Inside each leg of a height-adjustable chair, a 16 mm steel tube with a 13 mm bore slides 110 mm in a tube with an 18.4 mm bore. This piece sits on the inner tube's upper end and keeps it central there, without rattle or scraping paint. With the leg fully out it takes up to 1.1 kN sideways. It must stay on when the leg is pulled out briskly, and work wet, gritty or frozen. The line can fit it with a single push, 80,000 times a year.

The sleeve is acetal. It slides on painted steel without scoring it and can be moulded with its own fastening, so one piece does the whole job. Nylon would do that too, but PA6 swells too much for this place when wet.

The head is 17.9 mm across, which leaves 0.5 mm of play for paint and grit, and 6 mm long. Its top edge is rounded by 1 mm, so 5 mm of it bears, and the side force gives 1,100 / (17.9 x 5) = 12 MPa on that projected area.

The play must allow for water as well. Soaked through after weeks in the wet, PA6 would grow by about 2.5%, here 0.45 mm. The 0.05 mm left would be less than a coat of paint takes, so the leg could bind. Acetal grows by only about 0.2%, or 0.04 mm, which leaves 0.46 mm for paint and grit.

Below the head a shank goes into the inner tube. It is 13 mm long plus a 3 mm tapered lead-in, so it resists tilting and starts easily. Four ring barbs, each 0.3 mm proud all round, are squeezed by the bore and hold against pulling. The inside is hollow, with a wall near 2 mm at the shank, so that the shank cools quickly and the barbs can give. The head's ring is still 4.6 mm thick and cools last, so the mould must be gated there and held under pressure until it sets, or the running face sinks.

CAD program (CadQuery, mm):

```python
"""Guide sleeve."""

from math import radians, tan
import cadquery as cq

DRAFT = 1
SHANK, SHANK_TIGHT, SHANK_PLAY, LEAD_IN, BARB, BARB_PITCH = 7, 0.06, 0.3, 3, 0.3, 3  # plugs
LEG_D = 22
LEG_WALL = 1.8
INNER_D = 16
INNER_WALL = 1.5
GUIDE_LEN = 6
GUIDE_PLAY = 0.5  # enough for acetal; wet PA6 would swell by 0.45


def turned(*points):
    """Solid of revolution about Z from its (radius, z) outline."""
    return cq.Workplane("XZ").polyline(points).close().revolve(360, (0, 0), (0, 1))


def plug(head, head_h, edge, bore, shank=SHANK, barbs=2, wall=1.9):
    """Hollow end plug: its head stands on z = 0; below, ring barbs on its shank are squeezed into a bore"""
    r, end = bore / 2, -shank - LEAD_IN
    floor, fit = max(head_h - 2.5, 0), SHANK_TIGHT / 2

    p = cq.Workplane("XY").circle(head / 2).extrude(head_h, taper=DRAFT)
    p = p.faces(">Z").edges().fillet(edge)
    p = p.union(turned((0, 0), (r + fit, 0), (r + fit, -shank), (r - 2 * SHANK_PLAY, end), (0, end)))
    for k in range(barbs):
        z = -k * BARB_PITCH
        p = p.union(turned(
            (0, z - 1.5), (r + BARB, z - 1.5), (r + BARB, z - 1.9), (r - SHANK_PLAY, z - 3.3), (0, z - 3.3)
        ))
    inner = r - wall
    return p.cut(turned(
        (0, end), (inner, end), (inner - (floor - end) * tan(radians(DRAFT)), floor), (0, floor)
    ))


head, bore = LEG_D - 2 * LEG_WALL - GUIDE_PLAY, INNER_D - 2 * INNER_WALL

result = plug(head, GUIDE_LEN, 1, bore, shank=13, barbs=4)
```
